The lead of a robot servo leaves through its end wall and gets bent and tugged as the limb moves. A piece is wanted that guards it there.

- Lead: three PVC cores side by side, 3.9 x 1.3 mm in all.
- Opening: 5.3 mm wide and 3.0 high, split at mid-height between two case halves that close on it. Its sides lean in by 5 degrees away from the split.
- The wall is 2.2 mm thick at the opening.
- A pull on the lead must not reach the solder joints inside.
- Room dust must not enter round the lead.
- Outside, it may stand out up to 10 mm.
- Yearly number: 20,000.

Pull, bending and dust each get their own section of one soft piece, moulded in TPU straight onto the lead so that it bonds to the PVC.

Inside the wall, a flange of 8 x 5.4 mm and 0.9 thick is too large for the opening and passes a pull to the case. The neck is 3.4 mm high in an opening of 3.0, so the two case halves squeeze it by about an eighth and close the gap. It is 2.3 mm long, just over the wall's thickness.

Outside, a collar of 6 x 4.6 mm covers the opening's edge. From there the piece tapers to 5.2 x 2.7 mm at 5.2 mm from the wall, so it grows softer toward its tip and the lead doesn't kink at a hard edge.

The model, in build123d:

```python
"""Strain relief. Moulded onto the lead, to whose PVC it bonds over its whole length. Along X, with x = 0 on the case's end wall."""

from build123d import *

LENGTH = 44
WALL = 1.2
LIP = 0.9
LIP_PLAY = 0.1
CORE_D = 1.3
RELIEF_W, RELIEF_H, RELIEF_COLLAR = 6, 4.6, 1.3
RELIEF_L, RELIEF_TIP_W, RELIEF_TIP_H = 5.2, 5.2, 2.7
RELIEF_ROOT_W, RELIEF_ROOT_H, RELIEF_R, RELIEF_EDGE_R = 5.8, 4, 0.6, 0.25
NOTCH_W, NOTCH_H, NOTCH_DRAFT = 5.3, 3, 5
RELIEF_FLANGE, RELIEF_FLANGE_W, RELIEF_FLANGE_H = 0.9, 8, 5.4  # it takes a pull on the lead to the inside of the case
NECK_SQUEEZE = 0.2  # above and below: the notch squeezes the neck by an eighth
INNER_WALL = WALL + LIP_PLAY + LIP  # from the outside to the middle case's room


def notch(start=LENGTH / 2 - INNER_WALL - RELIEF_FLANGE, end=LENGTH / 2 + WALL, oversize=0):
    """The notch for the strain relief along X, half in the middle case and half in the rear cover, about z = 0."""
    with BuildPart() as room:
        with BuildSketch(Plane.YZ.offset(start)):
            Trapezoid(NOTCH_W + oversize, NOTCH_H / 2 + oversize, 90 - NOTCH_DRAFT, align=(Align.CENTER, Align.MIN))
            mirror(about=Plane.XZ)
        extrude(amount=end - start)
    return room.part


def lead_way(start, end):
    with BuildPart() as room:
        with BuildSketch(Plane.YZ.offset(start)):
            SlotOverall(3 * CORE_D, CORE_D)
        extrude(amount=end - start)
    return room.part


with BuildPart() as relief:
    add(notch(-INNER_WALL - LIP_PLAY, 0, NECK_SQUEEZE))  # the neck
    with BuildSketch(Plane.YZ.offset(-INNER_WALL - LIP_PLAY)):
        RectangleRounded(RELIEF_FLANGE_W, RELIEF_FLANGE_H, RELIEF_R)
    extrude(amount=-RELIEF_FLANGE)
    with BuildSketch(Plane.YZ):
        RectangleRounded(RELIEF_W, RELIEF_H, RELIEF_R)
    extrude(amount=RELIEF_COLLAR)
    with BuildSketch(Plane.YZ.offset(RELIEF_COLLAR)):
        RectangleRounded(RELIEF_ROOT_W, RELIEF_ROOT_H, RELIEF_R)
    with BuildSketch(Plane.YZ.offset(RELIEF_L)):
        RectangleRounded(RELIEF_TIP_W, RELIEF_TIP_H, RELIEF_R)
    loft()
    fillet(relief.edges().group_by(Axis.X)[-1], RELIEF_EDGE_R)
    add(lead_way(-RELIEF_L, RELIEF_L), mode=Mode.SUBTRACT)

result = relief.part
```
